- Contact bumper round the front of a floor scrubber. When touched it slides back 20 mm and trips safety switches.
- Datum: midway between the two brush axes; x sideways, y ahead, z from the floor.
- Brushes: 404 mm discs at x = ±203, turning at floor level.
- A steel frame plate at z = 144 to 152 guides the part in four slots, at about (±185, 248) and (±364, 106). Brackets with slide bushes join part and plate.
- Side guards begin at y = 37, with outer faces at x = ±475. The seam must never close.
- Two return springs push with about 95 N in all at full travel. Contact happens at 0.15 m/s at most.
- The nose wheel touches the floor at y = 169. Ramps are up to 8 degrees, about 1:7.
- Wet floor, scuffs from pallets. 300 a year.

A wide, shallow shell that meets only about 100 N suits 4 mm ABS, vacuum-formed on one tool, then sawn square at foot, top and back. Moulding it solid would cost far more in tools.

In plan it has a flat front and slanted corners. The brushes keep about 28 mm to the inner face even when the guard is pushed fully back. It ends at y = 60: after 20 mm of travel, 3 mm of seam remains to the side guards.

The foot is 40 mm above the floor. The front stands 141 mm ahead of the nose wheel, so the start of an 8 degree ramp takes 20 mm of that.

The wall leans in by 4 mm up to a crease at 122 mm, which is the draft for the tool. Above it a bevel runs to 165 mm and stiffens the long edge. A shallow notch is sunk into the middle of the front.

The model, in build123d:

```python
"""Front guard. Here y runs to the rear, from 360 mm behind the brush axes.
The sizes count z from the floor; the finished part has z = 0 at its top edge, 165 mm above the floor."""

import functools
from build123d import *

WALL = 4  # thermoformed covers
EDGE_R = 8
SHOULDER_Z = 1156
SHOULDER_X = 364
BROW_Y = -544
BROW_X = 211
RETURN_TOP = (SHOULDER_X, -468, SHOULDER_Z)
CAP_PEAK = (206, -632, 1275)
CAP_CORNER = (348, -468, 1246)
GUARD_X = 475
GUARD_Y = -670
GUARD_NOSE_X = 238
GUARD_CORNER_Y = -446
GUARD_SEAM_Y = -400
GUARD_LOW_Z = 40
GUARD_CREASE_Z = 122
GUARD_TOP_Z = 165
GUARD_LEAN = 4
GUARD_BEVEL = 22
GUARD_CORNER_R = 45
NOTCH_X, NOTCH_OUT_X, NOTCH_Z, NOTCH_DEPTH = 87, 147, 87, 38
BUMPER_TRAVEL = 20
BODY_CENTRE = (0, -150, 700)
FAR = 2000
X = Vector(1, 0, 0)
Z = Vector(0, 0, 1)


def facet(a, b, c, inside=BODY_CENTRE):
    """The plane through three corners, facing out of the robot."""
    a = Vector(a)
    normal = (Vector(b) - a).cross(Vector(c) - a)
    return facing(a, normal if normal.dot(a - Vector(inside)) > 0 else -normal)


def facing(origin, normal):
    """A plane whose x runs level."""
    level = Z.cross(Vector(normal).normalized())
    return Plane(origin, x_dir=level if level.length > 1e-6 else X, z_dir=normal)


def along(a, b, way, inside=BODY_CENTRE):
    """The facet through two corners that runs along a direction."""
    return facet(a, b, Vector(a) + Vector(way), inside)


def twin(plane):
    """The same facet on the left."""
    return facing((-plane.origin.X, plane.origin.Y, plane.origin.Z), (-plane.z_dir.X, plane.z_dir.Y, plane.z_dir.Z))


def both(*planes):
    return [side for plane in planes for side in (twin(plane), plane)]


def on_facet(plane, x=None, y=None, z=None):
    """The point of a facet of which two coordinates are given."""
    known = Vector(x or 0, y or 0, z or 0)
    way = Vector(x is None, y is None, z is None)
    return known + way * ((plane.origin - known).dot(plane.z_dir) / way.dot(plane.z_dir))


def block(x0, x1, y0, y1, z0, z1):
    return Solid.make_box(x1 - x0, y1 - y0, z1 - z0, Plane((x0, y0, z0)))


def faceted(stock, planes, inset=0):
    """A block cut back to its facets, inset from them."""
    with BuildPart() as body:
        add(stock)
        for plane in planes:
            split(bisect_by=plane.offset(-inset), keep=Keep.BOTTOM)
    return body.part


def beyond(stock, planes, inset=0):
    """What lies outside all of these facets: the cutter of a scoop."""
    return faceted(stock, [-plane.offset(-inset) for plane in planes])


def twisted_cut(first, second, way, inset, run=(-0.5, 1.4)):
    """All that lies beyond the ruled face between two edges."""
    way, sections = Vector(way).normalized(), []
    for t in run:
        a, b = (Vector(p) + (Vector(q) - Vector(p)) * t for p, q in (first, second))
        a, b = a + (a - b) * 0.3 - way * inset, b + (b - a) * 0.6 - way * inset
        sections.append(Wire.make_polygon([a, b, b + way * 300, a + way * 300]))
    return Solid.make_loft(sections, ruled=True)


@functools.cache
def grown(core, inset, radius=EDGE_R):
    """A skin body, inset from the outside: its sharp core with all edges rounded."""
    with BuildPart() as body:
        add(core())
        offset(amount=radius - inset, kind=Kind.ARC)
    return body.part.transform_geometry(Matrix()) if core is visor_core else body.part  # its twisted corners become splines


VISOR_FACE = along((0, *CAP_PEAK[1:]), (0, BROW_Y, SHOULDER_Z), X)
VISOR_FOOT = (BROW_X + 12, BROW_Y, SHOULDER_Z)


def visor_core(inset=EDGE_R):
    corner = twisted_cut((CAP_PEAK, VISOR_FOOT), (CAP_CORNER, RETURN_TOP), (0.6, -0.75, -0.25), inset, (-1.2, 2))
    with BuildPart() as visor:
        add(VISOR_FACE.location * block(-372, 372, -205, 10, -135, -inset))
        add([corner, corner.mirror(Plane.YZ)], mode=Mode.SUBTRACT)
    return visor.solids().sort_by(SortBy.VOLUME)[-1]


GUARD_CENTRE = (0, -300, 60)
GUARD_PLAN = [(0, GUARD_Y), (GUARD_NOSE_X, GUARD_Y), (GUARD_X, GUARD_CORNER_Y), (GUARD_X, GUARD_SEAM_Y)]


def guard_faces(a, b):
    """Wall and bevel of the guard over one side of its plan."""
    way = (Vector(b) - Vector(a)).normalized()
    foot, inward = Vector(*a, GUARD_LOW_Z), Z.cross(way)
    crease = foot + inward * GUARD_LEAN + Z * (GUARD_CREASE_Z - GUARD_LOW_Z)
    top = foot + inward * GUARD_BEVEL + Z * (GUARD_TOP_Z - GUARD_LOW_Z)
    return along(foot, crease, way, GUARD_CENTRE), along(crease, top, way, GUARD_CENTRE)


GUARD_FRONT, GUARD_CORNER, GUARD_SIDE = (guard_faces(a, b) for a, b in zip(GUARD_PLAN, GUARD_PLAN[1:]))


def front_guard_core():
    foot = on_facet(GUARD_FRONT[0], x=NOTCH_X, z=NOTCH_Z)
    top = Vector(NOTCH_X - 6, GUARD_Y + NOTCH_DEPTH, GUARD_TOP_Z)
    ramp = facet(foot, top, on_facet(GUARD_FRONT[0], x=NOTCH_OUT_X, z=GUARD_CREASE_Z), (400, 0, 0))
    with BuildPart() as guard:
        for k, mode in enumerate((Mode.ADD, Mode.INTERSECT)):
            band = faceted(block(-FAR, FAR, -FAR, GUARD_SEAM_Y + 40, GUARD_LOW_Z - 30, GUARD_TOP_Z + 4), [GUARD_FRONT[k], *both(GUARD_CORNER[k], GUARD_SIDE[k])], EDGE_R)
            uprights = [e for e in band.edges() if abs(e.tangent_at().Z) > 0.5 and e.center().Y < GUARD_SEAM_Y]
            add(band.solid().fillet(GUARD_CORNER_R - EDGE_R - 6 * k, uprights), mode=mode)
        add(beyond(block(-200, 200, -FAR, -500, 0, 300), [along(foot, top, X, GUARD_CENTRE), *both(ramp)], EDGE_R), mode=Mode.SUBTRACT)
    return guard.part


GUARD_SEAT = Plane.XY.offset(GUARD_TOP_Z)

with BuildPart() as guard:
    add(block(-FAR, FAR, -FAR, GUARD_SEAM_Y - BUMPER_TRAVEL, GUARD_LOW_Z - GUARD_TOP_Z, 0))
    add(GUARD_SEAT.location.inverse() * grown(front_guard_core, 0), mode=Mode.INTERSECT)
    add(GUARD_SEAT.location.inverse() * grown(front_guard_core, WALL), mode=Mode.SUBTRACT)

result = guard.part
```
